Mobile robots carry emergency stop buttons in their 1.52 mm sheet-steel panels, and this part sinks one into a panel so that passing objects do not catch it. The panel has an opening 84.6 mm square with 4 mm corners. The button has a 40 mm head, stands 38 mm above its seat, needs a 22.5 mm hole, and is held by a nut on an M22 thread that reaches 14 mm behind the seat. Its head may stand at most 20 mm out of the panel, yet a palm must find it at once. Take a blow of 250 N straight inward. The panel's outside is painted and must show no screws. Indoor use; 480 a year.

A square cup does the job, printed in resin because 480 a year do not pay for a mould, and painted. Its paint is signal yellow, RAL 1003, and not the white of the panels: ISO 13850 asks for a yellow ground behind a red emergency stop button wherever that is practicable, and here it takes only another paint. The cup is painted before it is fitted, with the front of its flange masked, so that the glue holds on resin and not on paint.

The cup is 84 mm square outside, which leaves 0.3 mm a side in the opening. Its floor lies 23 mm below the panel's face, so the 38 mm button stands out 15 mm. The pocket is 78 mm square; that leaves 19 mm round the head for fingers.

A 6 mm flange runs round the outside, 1.52 mm below the rim. It is glued to the back of the panel, so the rim ends flush and no screw shows. A blow pulls on this joint: 250 N over about 2,050 mm² is 0.12 MPa, which is little for an adhesive.

Walls, floor and flange are all 3 mm. The floor leaves most of the button's 14 mm thread for its nut.

The model, in build123d:

```python
"""Button well."""

import math
from functools import cache
from build123d import *

class Sizes:
    """A set of named sizes; `like` is another set that it starts from."""

    def __init__(self, like=None, **sizes):
        self.__dict__.update(vars(like) if like else {}, **sizes)


SMALL_DRIVE = Sizes(motor=60, motor_length=138, wall=9.53, pilot=80, flange_d=112, flange=6, circle=98, screw=6, screws=4,
                    box_d=80, face=69, hub_d=60, hub_circle=42, hub_screw=8, hub_screws=4, spigot=24,
                    rated=30, peak=89, speed=720, holds=0.6, cable=9)  # 400 W, 1.27 N m, 25:1; 3 x 2.5 mm2
SMALL_WHEEL = Sizes(d=200, width=76, inboard=60, web=8, drum=57, cheek=4, rollers=10, roller_d=34, roller_length=80, drive=SMALL_DRIVE)
PIVOT = Sizes(d=16, head_d=22, head=4, groove_d=12, groove=1.35, tail=4, bush_d=22, collar_d=28, collar=3, float=0.5)
BASE = Sizes(
    width=620, length=900, corner=50, skin=1.52, plate=4.76, floor=25, skirt=128, slot=183, cover=404, deck=9.53,
    inset=50, bevel=76, dip=20, ramp=(85, 140), band=30, scanner=(-256, -396), scanner_d=92, scanner_body=(100, 25, 0), camera=371,
    vents=(110, 228), bumper=(20, 45), bumper_out=28, bumper_gap=0.5, edge_lead=(170, 380), posts=(275, (-250, 250)), post_d=19.05, post_screw=8,
    wheel=SMALL_WHEEL, pivot=PIVOT, axle_y=240, axle=Sizes(half=150, width=120, sheet=4.76, low=42, high=135, stop=5, top=160, lock=110, screw=8),
    wall_half=160, flange=32, frame_x=120, frame_screw=6, battery=(0, 0), battery_size=(330, 240, 150), battery_screw=4)
WELL = Sizes(side=84, wall=3, depth=26, flange=6)
BUTTON = Sizes(head_d=40, height=38, hole=22.5, thread=22)  # IEC 60947-5-1 mounting hole, 22.5 mm
BASE.electrics = [("Controller", -65, -240, 0), ("Wheel driver", 110, -240, 90), ("Wheel driver", 110, 240, 90), ("Converter", -65, 240, 0),
                  ("Safety unit", -65, 385, 0), ("Contactor", 75, 385, 0), ("Radio", 0, -365, 0)]
DOWN = (Align.CENTER, Align.CENTER, Align.MAX)
CUT = Mode.SUBTRACT


def sin(degrees):
    return math.sin(math.radians(degrees))


def tan(degrees):
    return math.tan(math.radians(degrees))


def outline(points):
    """A sketch through corners (x, y); a corner (x, y, radius) is rounded."""
    if sum(a[0] * b[1] - b[0] * a[1] for a, b in zip(points, [*points[1:], points[0]])) < 0:
        points = points[::-1]
    spans = []
    for before, point, after in zip([points[-1], *points], points, [*points[1:], points[0]]):
        corner, radius = Vector(*point[:2]), point[2] if len(point) > 2 else 0
        back, on = ((Vector(*p[:2]) - corner).normalized() for p in (before, after))
        half = back.get_angle(on) / 2
        middle = corner + (back + on).normalized() * radius * (1 / sin(half) - 1) if radius else corner
        spans.append((corner + back * radius / tan(half), middle, corner + on * radius / tan(half)))
    with BuildSketch(mode=Mode.PRIVATE) as sketch:
        with BuildLine():
            for (start, middle, end), (following, _, _) in zip(spans, [*spans[1:], spans[0]]):
                if start != end:
                    ThreePointArc(start, middle, end)
                if end != following:
                    Line(end, following)
        make_face()
    return sketch.sketch


def rectangle(x0, x1, y0, y1, radius=0):
    return outline([(x0, y0, radius), (x1, y0, radius), (x1, y1, radius), (x0, y1, radius)])


def prism(sketch, plane, z0, z1, mode=Mode.ADD):
    extrude(plane.offset(z0) * sketch, z1 - z0, dir=plane.z_dir, mode=mode)


def holes(plane, spots, d, depth, above=0):
    """Round holes that go `depth` into the plane, and clear `above` it."""
    with Locations(*[plane.location * Pos(x, y, above) for x, y in spots]):
        Cylinder(d / 2, depth + above, align=DOWN, mode=CUT)


@cache
def make_button_well():
    """Sinks a stop button into a panel; z = 0 is the panel's outer face."""
    # Painted yellow, as the ground of a red stop button; the flange's front stays bare for the glue
    half, skin = WELL.side / 2, BASE.skin
    with BuildPart() as well:
        prism(rectangle(-half, half, -half, half, 4), Plane.XY, -WELL.depth, 0)
        prism(rectangle(*[side * (half + WELL.flange) for side in (-1, 1, -1, 1)], 4), Plane.XY, -skin - WELL.wall, -skin)
        prism(rectangle(*[side * (half - WELL.wall) for side in (-1, 1, -1, 1)], 2), Plane.XY, WELL.wall - WELL.depth, 0, CUT)
        holes(Plane.XY, [(0, 0)], BUTTON.hole, WELL.depth)
    return well.part


result = make_button_well()
```
